Background: a crop sprayer's 55 L tank is filled through a wide mouth, many times a day, by people in gloves.

Datum: the tank's flat outer face round the opening.

- Tank: HDPE, 3 mm wall, 154 mm hole. The joint must be tight for good.
- Strainer: 148 mm basket hanging by a rim 164 across and 2 thick.
- Cap: six inward lugs at 60° spacing, each 12° wide, inner radius 86.4 mm, with upper faces 25.5 mm above the datum when shut. The skirt leaves 91 mm radius inside.
- The cap's foam seal, 172 outside and 159.4 inside, needs a rim at 30 mm to be squeezed by 0.6 mm.
- Shut to open within an eighth of a turn, with a definite end.
- Pesticide and fertiliser. 1,200 a year.

HDPE is the material that welds to an HDPE tank, and it stands the chemicals. The neck is round, so it can be spin-welded; a short spigot, 153.8 mm across, centres it in the hole meanwhile.

Inside, a 4 mm flange with a 150 mm bore carries the strainer's rim. The wall above it is 3 mm thick and ends in the sealing rim at 30 mm.

Six lugs outside reach to 89.6 mm radius, 3.2 mm over the cap's own. Each has three parts: a ramp over 22° that draws the cap down by 2.5 mm, a level land where the squeezed seal holds it, and a stop that reaches 4 mm lower. Shut to open is 45°. The cap locks to the neck alone, so it doesn't matter at what angle the weld comes to rest.

The lugs start at the rim, where the mould parts, so it opens straight and needs no slides.

The part in OpenSCAD (millimetres):

```openscad
// Filler neck. Each lug has a ramp that draws the cap down on its seal, a level land and a stop. The flange carries the strainer.

$fn = 240;

TANK_WALL = 3;
NECK_D = 172;
NECK_H = 30;
NECK_BORE = 150;
LUGS = [0:60:300];
CAP_LUG = [9, 21];
LUG_STOP = 6;
LUG_LAND = 23;
LUG_RAMP = 45;
LUG_R = 89.6;
LUG_Z = 25.5;
LUG_RISE = 2.5;
NECK_FLANGE_T = 4;
SPIGOT_T = 2;

DRAFT = 1;
STOP_H = 4;  // the stop's reach below the land
eps = 0.01;

r = NECK_D / 2;

// Arc points about a centre, between two angles.
function arc(centre, radius, start, end, steps = 8) =
    [for (i = [0:steps])
        let (angle = start + (end - start) * i / steps)
        centre + radius * [cos(angle), sin(angle)]];

// Rounds the corner between the level flange and the leaning wall of the bore.
function bore_fillet(corner, radius, lean) =
    arc(corner + radius * [-(1 - sin(lean)) / cos(lean), 1], radius, -lean, -90);

// It stands in the tank's opening while the neck is spin-welded.
function neck_spigot(opening) = [
    [opening / 2, 0],
    [opening / 2 + 0.1, -TANK_WALL],
    [opening / 2 + SPIGOT_T - 0.3, -TANK_WALL],
    [opening / 2 + SPIGOT_T - 0.1, 0]
];

FILLER_NECK_BORE = concat(
    [[r - 3, NECK_H]],
    bore_fillet([r - 3.4, NECK_FLANGE_T], 0.5, atan2(0.4, NECK_H - NECK_FLANGE_T)),
    [[NECK_BORE / 2 + 0.1, NECK_FLANGE_T]]
);

// A piece of a ring between two angles, hanging from the rim and narrowing downwards.
module drafted_sector(inner, outer, start, end, height) {
    intersection() {
        translate([0, 0, NECK_H - height])
            difference() {
                cylinder(r1 = outer - height * tan(DRAFT), r2 = outer, h = height);
                translate([0, 0, -eps])
                    cylinder(r = inner, h = height + 2 * eps);
            }
        translate([0, 0, NECK_H])
            rotate([DRAFT, 0, start])
                translate([0, 0, -outer])
                    cube(2 * outer);
        translate([0, 0, NECK_H])
            rotate([-DRAFT, 0, end])
                translate([0, -2 * outer, -outer])
                    cube(2 * outer);
    }
}

// The space under the level land and the ramp.
module under_lug() {
    run = r * sin(LUG_RAMP - LUG_LAND);
    depth = STOP_H + 1;
    translate([0, 0, LUG_Z])
        rotate([90, 0, 90 + LUG_LAND])
            linear_extrude(height = LUG_R + 1)
                polygon([
                    [-LUG_R, -depth],
                    [2 * run, -depth],
                    [2 * run, 2 * LUG_RISE],
                    [0, 0],
                    [-LUG_R, 0]
                ]);
}

module lug() {
    height = NECK_H - LUG_Z + STOP_H;
    difference() {
        drafted_sector(r - 1.5, LUG_R, LUG_STOP, LUG_RAMP, height);
        under_lug();
    }
    drafted_sector(r - 1.5, LUG_R, LUG_STOP, CAP_LUG[0], height);
}

module neck() {
    rotate_extrude()
        polygon(concat(neck_spigot(NECK_BORE), [[r - 0.4, 0], [r, NECK_H]], FILLER_NECK_BORE));
    for (angle = LUGS)
        rotate(angle)
            lug();
}

neck();
```
